Where a robot's cable conduit, 28.5 mm thick, arches over the elbow in a free loop, it would rub on the top edge of the forearm. This piece stands up from the forearm's side and keeps the loop away without gripping it. It is fixed to two M8 threads, 41 mm apart and 15 mm deep, in pads that stand 6 mm proud of the forearm's flat side. Measured from the middle between them, square to their line, the forearm's top edge is about 46 mm away, and the conduit should be held off for at least 50 mm beyond that. The conduit leans and slides on it with up to 50 N at every stroke, so it must meet no sharp edge. Dusty hall, 400 pieces a year.

A plain strip does this: 3 mm S235 sheet, cut by laser, rounded along its edges, bent once and powder-coated black. No tooling is needed for 400 a year.

The strip is 68 mm wide, which leaves 9 mm of metal outside the two 9 mm screw holes. It reaches 109 mm from them, so it stands about 63 mm above the forearm's edge. There the end is folded over by 90° toward the forearm. The conduit then slides on the bend's rounded outside, of about 6.5 mm radius, and not on the strip's cut end; the lip also stiffens the free end. The loop also swings sideways as the elbow turns, across the long sides, the lip's edges and corners and the rims of the upper holes. The laser leaves all of these square, with no radius at all. So every cut edge that stands above the forearm is rounded to 1 mm, and the lip's two corners to 8 mm, on the flat blank, ahead of the bend and the powder coat. The screw holes keep their square rims, so that the screws have their full seat.

With 50 N at the tip the root sees 5.5 N·m, or about 71 MPa in the 50 × 3 mm that the screw holes leave, well below yield. Two further 5.5 mm holes lie 76 mm from the screws.

The part in FreeCAD (millimetres):

```python
"""Forearm bracket."""

import math
import FreeCAD as App
import Part
from FreeCAD import Vector

CLEAR = {3: 3.4, 4: 4.5, 5: 5.5, 6: 6.6, 8: 9, 10: 11, 12: 13.5, 16: 17.5}
BRACKET_HOLES = 41
SHEET, BEND_R, BEND_K = 3.04, 3.5, 0.43
CLAMP_HOLES = 54
EDGE_R, LIP_CORNER_R = 1, 8  # the conduit swings across the edges above the forearm


def pair(x, y, at=(0, 0)):
    return [(at[0] + i * x / 2, at[1] + i * y / 2) for i in (1, -1)]


def holes(d, points):
    return [(d, p) for p in points]


def clamp_holes(x):
    return holes(CLEAR[5], pair(0, CLAMP_HOLES, (x, 0)))


FIXING = holes(CLEAR[8], pair(0, BRACKET_HOLES))
START, END, HALF_WIDTH = -14, 124, 34
BEND_X, BEND_ANGLE = 106, 90  # its round lip keeps the elbow's loop off the forearm's back

allowance = math.radians(BEND_ANGLE) * (BEND_R + BEND_K * SHEET)
bend_start = BEND_X - allowance / 2
bend_end = BEND_X + allowance / 2
pivot = Vector(bend_start, 0, -BEND_R)
bend_axis = Vector(0, 1, 0)


def blank():
    plate = Part.makeBox(END - START, 2 * HALF_WIDTH, SHEET, Vector(START, -HALF_WIDTH, 0))
    corners = [
        e for e in plate.Edges
        if abs(e.CenterOfMass.x - END) < 1e-4 and abs(e.CenterOfMass.z - SHEET / 2) < 1e-4
    ]
    plate = plate.makeFillet(LIP_CORNER_R, corners)
    for d, (x, y) in FIXING + clamp_holes(76):
        plate = plate.cut(Part.makeCylinder(d / 2, SHEET + 2, Vector(x, y, -1)))
    return plate.Solids[0]


flat = blank()
rims = [e for e in flat.Edges if abs(e.CenterOfMass.z - SHEET / 2) > SHEET / 4]
flat = flat.makeFillet(EDGE_R, [e for e in rims if e.CenterOfMass.x > 10])  # all but the lower end and the screw holes

# The flat parts of the blank on each side of the bend
leg = flat.common(Part.makeBox(bend_start + 400, 400, 10, Vector(-400, -200, -2))).Solids[0]
lip = flat.common(Part.makeBox(400 - bend_end, 400, 10, Vector(bend_end, -200, -2))).Solids[0]

section = max(leg.Faces, key=lambda f: f.CenterOfMass.x)
bend = section.revolve(pivot, bend_axis, BEND_ANGLE)
lip = lip.translated(Vector(-allowance, 0, 0)).rotated(pivot, bend_axis, BEND_ANGLE)

result = leg.multiFuse([bend, lip]).removeSplitter()
Part.show(result)
```
